Once a stator coil is in its slot, the slot's open mouth must be closed, or wires could work out into the rotor's gap. This part closes it.

Sizes are radii from the motor's axis.
- The lined slot is 2.07 mm wide at R18.2 and widens steadily to 4.7 mm at its floor, R28.3. The mouth below R18.2 is 1.4 mm wide.
- The liner, 0.2 mm thick and 105.5 mm long, ends at R18.4, so bare iron shows at the top.
- It rides in lengthwise together with the coil side, which fills the space behind it.
- 325 V bus, winding at up to 140 C, resin afterwards.
- The yearly need is 48,000.

A flat strip would close the mouth but leave a seam beside each liner edge, where wire could see iron. So the wedge is a U that opens toward the slot's floor. Its back covers the mouth, and its legs run 2.6 mm up inside the liner, which gives a long overlap on both sides.

The back is about 2.1 mm wide against a mouth of 1.4 mm, so it can't drop through. The legs spread with the slot, and the coil behind presses them against the liner.

I use 0.2 mm class F laminate, a PET film between aramid papers. It is stiff enough to slide in beside the wire, bears 155 C and takes up resin. A solid wedge would use up winding space. The blank is cut on a steel-rule die, folded hot, and as long as the liner, so the overlap runs the full length.

The model, in build123d:

```python
"""Slot wedge."""

import math
from build123d import *

STACK_L = 101.5
SLOTS = 24
SLOT_PITCH = 360 / SLOTS
TOOTH_W = 2.3
SLOT_TOP_R = 18.2
SLOT_FLOOR_R = 28.5
TIP_FILLET = 0.2
LINER_T, LINER_CUFF = 0.2, 2
WEDGE_T, WEDGE_LAP = 0.2, 2.6  # the wedge is a U whose legs lie this far inside the liner
LINER_L = STACK_L + 2 * LINER_CUFF
LINER_EDGE_R = SLOT_TOP_R + TIP_FILLET


def slot_half_width(r, inset=0):
    """Half the width of a slot between parallel-sided teeth, at r from the axis."""
    half = math.radians(SLOT_PITCH / 2)
    return r * math.tan(half) - (TOOTH_W / 2 + inset) / math.cos(half)


def slot_top(depth, end):
    """The top of a lined slot as far as end, less that depth of its wedge."""
    start = SLOT_TOP_R + depth
    with BuildSketch() as top:
        Polygon(*[(r, side * slot_half_width(r, LINER_T + depth)) for r, side in ((start, -1), (end, -1), (end, 1), (start, 1))], align=None)
        fillet(top.vertices().group_by(Axis.X)[0], 2 * WEDGE_T - depth)
    return top.sketch


with BuildPart() as wedge:
    extrude(slot_top(0, LINER_EDGE_R + WEDGE_LAP), LINER_L)
    extrude(slot_top(WEDGE_T, SLOT_FLOOR_R), LINER_L, mode=Mode.SUBTRACT)

result = wedge.part
```
